- Clamps the outer ring of a servo motor's front bearing, so that the shaft can't move along its axis.
- Datum: front face of the bearing, lengths rearward. The bearing is 28 mm across and 8 mm wide; its inner ring, 17 mm across, turns and must stay clear.
- The shield's hub ends at 5.8 mm. Behind it there is room 42 mm across, free back to 12.5 mm.
- Four M3 screws come through the shield on a 33 mm circle, one every 90°, with their tips at 11 mm.
- A 2.5 x 12 mm dowel clocks the part to the shield, 17.5 mm from the axis and midway between two screws.
- The part must hold itself on the bearing before the shield is fitted.
- Load: 80 N rearward. 1,500 a year.

The screws are driven blind, from the far side of the shield, so this part must already be centred and clocked when they arrive. I turn it in 6061-T6 with a step 2 mm deep and 0.02 mm under the bearing's 28 mm. Pressed over the outer ring, it centres and carries itself. The dowel is held in a 2.48 mm hole.

It begins at 6 mm, which leaves 0.2 mm to the hub, so the screws close on the bearing even if that is a little narrow.

The 24 mm bore leaves a shoulder behind the outer ring and clears the inner ring by 3.5 mm a side. At 5 mm thick it ends level with the screws' tips and uses all their thread; each screw carries only 20 N of the load. An outside of 41 mm leaves 0.5 mm of air in the room.

The part in FreeCAD (millimetres):

```python
"""Bearing retainer. z = 0 is its own front face, 6 mm behind the bearing's front face, and z runs rearward."""

from math import cos, radians, sin

import FreeCAD as App
import Part
from FreeCAD import Vector

EDGE = 0.3  # broken edges
PILOT_PCD = 33  # these screws only pull, so 1 of wall between their holes and the bearing is enough
FRONT_BEARING = (12, 28, 8)  # 6001, the fixed bearing
RETAINER_D, RETAINER_BORE, RETAINER_T = 41, 24, 5
RETAINER_GRIP, RETAINER_FIT = 2, 0.02  # the retainer is pressed over the bearing's outer ring, which centres and carries it
DOWEL_R = 17.5
DOWEL_ANGLE = 45
PIN_D = 2.5
PIN_FIT = 0.02


def polar(r, angle):
    return r * cos(radians(angle)), r * sin(radians(angle))


def circle_of(pcd, count, start=0):
    return [polar(pcd / 2, start + 360 / count * k) for k in range(count)]


PILOT_HOLES = circle_of(PILOT_PCD, 4)
DOWEL = polar(DOWEL_R, DOWEL_ANGLE)


def half_section(points):
    """A section of (radius, z) points, to revolve about z."""
    corners = [Vector(r, 0, z) for r, z in points]
    return Part.Face(Part.makePolygon(corners + corners[:1]))


GRIP_R = (FRONT_BEARING[1] - RETAINER_FIT) / 2
RETAINER_RIM = [(RETAINER_D / 2 - EDGE, 0), (RETAINER_D / 2, EDGE), (RETAINER_D / 2, RETAINER_T - EDGE), (RETAINER_D / 2 - EDGE, RETAINER_T)]
RETAINER_SEAT = [(GRIP_R + EDGE, 0), (GRIP_R, EDGE), (GRIP_R, RETAINER_GRIP), (RETAINER_BORE / 2, RETAINER_GRIP), (RETAINER_BORE / 2, RETAINER_T)]

retainer = half_section([*RETAINER_RIM, *RETAINER_SEAT[::-1]]).revolve(Vector(0, 0, 0), Vector(0, 0, 1), 360)
holes = [Part.makeCylinder(3 / 2, RETAINER_T + 2, Vector(x, y, -1)) for x, y in PILOT_HOLES]
holes.append(Part.makeCylinder((PIN_D - PIN_FIT) / 2, RETAINER_T + 2, Vector(*DOWEL, -1)))
retainer = retainer.cut(holes)

result = retainer
Part.show(result)
```
